The palm side of a small robotic hand needs a cover. It helps to keep objects off the motor leads and is the surface on which a load rests when the palm faces up. Positions are (x, y) in mm: x toward the fingertips, with the palm plate's straight heel edge at x = 3, and y toward the thumb from the wrist's centre line.

- It stands on three posts with M3 threads, at (66.3, 13.7), (60.5, -24) and (15, -22), 13 mm off the palm plate.
- Four finger motors end 12.5 mm off that plate.
- The thumb's motor and crank stick out through the cover's level. Keep x 10 to 33, y -15 to 30 open.
- Stay within x 5 to 80 and y -42 to 32, clear of the moving digits.
- It carries 5 N anywhere on its face.
- Leave the motors in view where cover isn't needed.
- Indoor use; 500 a year.

Three posts and a keep-out on the thumb's side lead to a C: one leg along the little finger's edge to the heel, a front band, and a short arm toward the thumb. The opening runs on over the middle and ring fingers' motors and leaves them in view.

It is a flat plate, so I laser cut it from 3 mm black acrylic and anneal it. The cover's inner face sits 0.5 mm beyond the motors' ends.

The thumb-side arm is the weak place, because it hangs free from one post. With 5 N at its end, about 22 mm from a root some 9.6 mm wide, the stress is 110/(9.6 x 3²/6) = about 8 MPa. That is low for acrylic. The long leg is held at both ends and sees less.

The holes are 3.2 mm for M3 screws. Every outside corner is rounded, since hands touch this part.

The part in build123d (millimetres):

```python
"""Palm cover."""

import cmath
import math
from build123d import *

COVER_T = 3
SEGMENT_T = 4               # only sets the length of the hole cutter
M3_CLEAR = 3.2
PALM_POSTS = [(66.3, 13.7), (60.5, -24), (15, -22)]
PALM_COVER = [(10.5, -25, 3), (22, -31.5, 8), (62, -36.5, 5), (70.5, -21, 10), (73.5, -5, 10), (73.5, 5, 10), (69, 17, 8), (61, 22, 10),
              (49, 26.3, 8), (37, 23.5, 3), (35, 14.5, 3), (57.5, 13, 3), (60.5, -3.5, 6), (54, -27.5, 4), (39, -27, 5), (29.5, -17, 3), (10.5, -17.5, 3)]


def xy(z):
    return z.real, z.imag


def turn(degrees):
    return cmath.rect(1, math.radians(degrees))


def heading(z):
    return math.degrees(cmath.phase(z))


def face_of(bends):
    """A face from (start, middle, end) of each arc, with straight lines between them."""
    edges = []
    for (a, m, b), (after, _, _) in zip(bends, bends[1:] + bends[:1]):
        if abs(a - b) > 1e-6:
            edges.append(Edge.make_three_point_arc(xy(a), xy(m), xy(b)))
        if abs(b - after) > 1e-6:
            edges.append(Edge.make_line(xy(b), xy(after)))
    return Face(Wire(edges))


def round_corners(corners):
    """A polygon through corners (x, y, r), each with its own radius."""
    points, bends = [complex(x, y) for x, y, _ in corners], []
    for before, p, after, (_, _, r) in zip(points[-1:] + points, points, points[1:] + points[:1], corners):
        way_in, way_out = turn(heading(p - before)), turn(heading(after - p))
        sweep = heading(way_out / way_in)
        cut = abs(r * math.tan(math.radians(sweep / 2)))
        centre = p - way_in * cut + way_in * 1j * math.copysign(r, sweep)
        bends.append((p - way_in * cut, centre + (p - way_in * cut - centre) * turn(sweep / 2), p + way_out * cut))
    return face_of(bends)


def holes(d, *places):
    """Through holes in the plate that is being built."""
    with Locations(*places):
        Hole(d / 2, depth=2 * SEGMENT_T)


with BuildPart() as cover:
    with BuildSketch():
        add(round_corners(PALM_COVER))
    extrude(amount=COVER_T)
    holes(M3_CLEAR, *PALM_POSTS)

result = cover.part
```
